Two flat cheeks close a toy excavator's bucket, which scoops lentils with up to 6 N at the teeth; 40,000 a year. With the bucket's pivot as datum (x toward its drive pin, y up, mm), each joins 2.5 thick plates: a top plate, x −2.5 to 11.5, outer face y −6.5; and a back plate, outer face x 14, y −6.5 to −20.5; both have a 4 wide tab at each end of their 14 length. Five slats with one 4 wide tab each have inner faces 13.5 from (2.8, −31.9), at 30°, 0°, −30°, −60° and −90°; the floor touches the same circle at −112° and runs straight toward the teeth, with 4 wide tabs at 2, 9.5 and 17 along it and a full-width shoulder from 23.

All the plates meet this piece at its edge, so it is a laser-cut 2.5 mm plywood outline with open notches, and the plates can be laid in one by one.

Each notch is 3.92 mm long for a 4 mm tab, so the bucket holds together while the glue sets. At the top and back plates the edge is cut away by the plate's thickness, leaving one finger of 6.08 mm that wedges into the 6 mm between the plate's two tabs.

Round the belly the edge is an arc of 16 mm radius, which is the slats' 13.5 mm plus their thickness. Along the floor the side ends 25 mm out, inside the floor's shoulder, so the teeth stand ahead of it. An arc of 75 mm radius closes the mouth.

The part in build123d (millimetres):

```python
"""Bucket side."""

from build123d import *

T = 2.5  # plywood, all wooden pieces
PINCH = 0.08  # a tab is this much longer than its slot, and holds by itself while the glue sets
HEAD_Y, HEAD_X = -6.5, 14  # outer faces of the top and the back plate
BACK_L, BUCKET_TAB = 14, 4
FLOOR_TILT = -22
BELLY_X, BELLY_Y, BELLY_R = 14.5, -28.5, 13.5  # inside
SLAT_W, SLAT_FIRST, SLAT_STEP, SLAT_COUNT = 7, 52, 30, 5
LIP_TAB_X = 2
LIP_TAB_PITCH = 7.5
LIP_TAB_COUNT = 3
LIP_SHOULDER = 23
MOUTH_TIP, MOUTH_R = 25, 75
BELLY = Rot(0, 0, FLOOR_TILT) * Pos(BELLY_X, BELLY_Y)
BACK_SEATS = [Pos(HEAD_X - T - BACK_L / 2, HEAD_Y - T), Pos(HEAD_X - T, HEAD_Y - BACK_L / 2) * Rot(0, 0, -90)]
SLAT_SEATS = [BELLY * Rot(0, 0, SLAT_FIRST - k * SLAT_STEP - 90) * Pos(0, BELLY_R) for k in range(SLAT_COUNT)]
LIP_SEAT = BELLY * Rot(0, 0, 180) * Pos(0, BELLY_R)
LIP_TAB_XS = [LIP_TAB_X + k * LIP_TAB_PITCH for k in range(LIP_TAB_COUNT)]
ON_SEAT = (Align.CENTER, Align.MIN)


def on(seat, x, y):
    return tuple((seat * Pos(x, y)).position)[:2]


top, back = BACK_SEATS
mouth_top, mouth_tip = on(top, -BACK_L / 2, 0), on(LIP_SEAT, MOUTH_TIP, 0)
belly_start, belly_end = on(SLAT_SEATS[0], -SLAT_W / 2, 0), on(LIP_SEAT, 0, T)
with BuildPart() as side:
    with BuildSketch():
        with BuildLine():
            Polyline(mouth_top, on(top, -BACK_L / 2, T), (HEAD_X, HEAD_Y), on(back, BACK_L / 2, T), belly_start, on(SLAT_SEATS[0], 0, T))
            RadiusArc(on(SLAT_SEATS[0], 0, T), belly_end, BELLY_R + T)
            Polyline(belly_end, on(LIP_SEAT, MOUTH_TIP, T), mouth_tip)
            RadiusArc(mouth_tip, mouth_top, -MOUTH_R)
        make_face()
        with Locations(*SLAT_SEATS):
            Rectangle(BUCKET_TAB - PINCH, 2 * T, align=ON_SEAT, mode=Mode.SUBTRACT)
        with Locations(*BACK_SEATS):  # one finger stands between each plate's two tabs
            Rectangle(BACK_L, T, align=ON_SEAT, mode=Mode.SUBTRACT)
            Rectangle(BACK_L - 2 * BUCKET_TAB + PINCH, T, align=ON_SEAT)
        with Locations(*[LIP_SEAT * Pos(x, 0) for x in (*LIP_TAB_XS, LIP_SHOULDER + BUCKET_TAB / 2)]):
            Rectangle(BUCKET_TAB - PINCH, 2 * T, align=ON_SEAT, mode=Mode.SUBTRACT)
    extrude(amount=T)

result = side.part
```
